The part passes a gearmotor's torque to a robot's wheel gear. It sees 2.5 N m in steady running and 4.8 N m at peak, both ways, at up to 270 rpm, in a closed, greased case.

Measure from the gearhead's mounting face, along its shaft. The shaft is 12 mm across, with a shoulder at 5 mm and its end at 25 mm. It has an M4 end thread and a 4 mm parallel key, 16 mm long, centred at 15 mm. A plate with a 25 mm bore surrounds the shaft from 0 to 12 mm.

The wheel gear lies from 13 to 25 mm, with its axis 40.5 mm away. It has 34 teeth of module 1.5 and 20° pressure angle. Beyond the plate there is room for a radius of 18.5 mm, up to 31 mm. Plan for 300 a year.

The centre distance fixes the tooth count: 2 × 40.5 / 1.5 − 34 = 20, which is enough to avoid undercut at 20°.

The teeth can't enter the 25 mm bore, as they are 33 mm across the tips. So the piece has two parts: a 22 mm hub that stands through the plate, and teeth from 12.5 to 25.5 mm. The teeth overlap the gear by 0.5 mm at each end.

The piece ends 0.5 mm past the shaft, so a washer and screw clamp it on the shoulder. The key carries the torque: at peak, 4.8 / 0.006 = 800 N. The hub keeps 3.2 mm of wall over the keyway.

Peak tooth force is 4.8 / 0.015 = 320 N. I use 42CrMo4, turned, broached and hobbed, with hardened teeth for wear. Each tooth is thinned by 0.08 mm for backlash.

The model, in CadQuery:

```python
"""Pinion. Its toothed end is at z = 0, 25.5 mm from the gearhead's mounting face, and z runs back toward the gearhead."""

import math
import cadquery as cq

MODULE = 1.5
PINION_TEETH = 20
BACKLASH = 0.08
PINION_W = 13
PINION_L = 20.5
PINION_HUB = 22
OUTPUT_D = 12
OUTPUT_KEY = 4


def polar(radius, angle, t=0):
    c, s = math.cos(math.radians(angle)), math.sin(math.radians(angle))
    return radius * c - t * s, radius * s + t * c


def keyway(bore, width, length):
    """A hub's keyway on +x, to DIN 6885."""
    return cq.Workplane("XY").box(keyway_top(bore, width), width, 3 * length, centered=(False, True, True))


def keyway_top(bore, width):
    return bore / 2 + {4: 1.8, 5: 2.3}[width]


def spur(teeth):
    """Involute teeth of 20 degrees, one of them on +x, with the root that the hob leaves."""
    pitch = MODULE * teeth / 2
    base, tip, root = pitch * math.cos(math.radians(20)), pitch + MODULE, pitch - 1.25 * MODULE
    involute = lambda r: math.degrees(math.sqrt((r / base) ** 2 - 1) - math.acos(base / r))
    half = lambda r: math.degrees((math.pi * MODULE / 2 - BACKLASH) / (2 * pitch)) + involute(pitch) - involute(max(r, base))
    start = root + 0.55 * MODULE
    foot = half(start) + math.degrees(0.33 * MODULE / root)
    flank = [(root, foot), (root + 0.14 * MODULE, half(start) + math.degrees(0.09 * MODULE / root))] + [(r, half(r)) for r in (start + (tip - start) * k / 4 for k in range(5))]
    gear = cq.Workplane("XY").moveTo(*polar(root, -foot))
    for a in (k * 360 / teeth for k in range(teeth)):
        gear = (
            gear.spline([polar(r, a - w) for r, w in flank[1:]], includeCurrent=True)
            .threePointArc(polar(tip, a), polar(tip, a + half(tip)))
            .spline([polar(r, a + w) for r, w in flank[-2::-1]], includeCurrent=True)
            .threePointArc(polar(root, a + 180 / teeth), polar(root, a + 360 / teeth - foot))
        )
    return gear.close()


teeth = PINION_TEETH
width = PINION_W
length = PINION_L
hub = PINION_HUB
bore = OUTPUT_D
key = OUTPUT_KEY

gear = (
    spur(teeth)
    .extrude(width)
    .union(cq.Workplane("XY").circle(hub / 2).extrude(length))
    .faces(">Z")
    .workplane()
    .hole(bore)
    .faces(">Z")
    .edges()
    .chamfer(0.5)
    .cut(keyway(bore, key, length))
)

result = gear
```
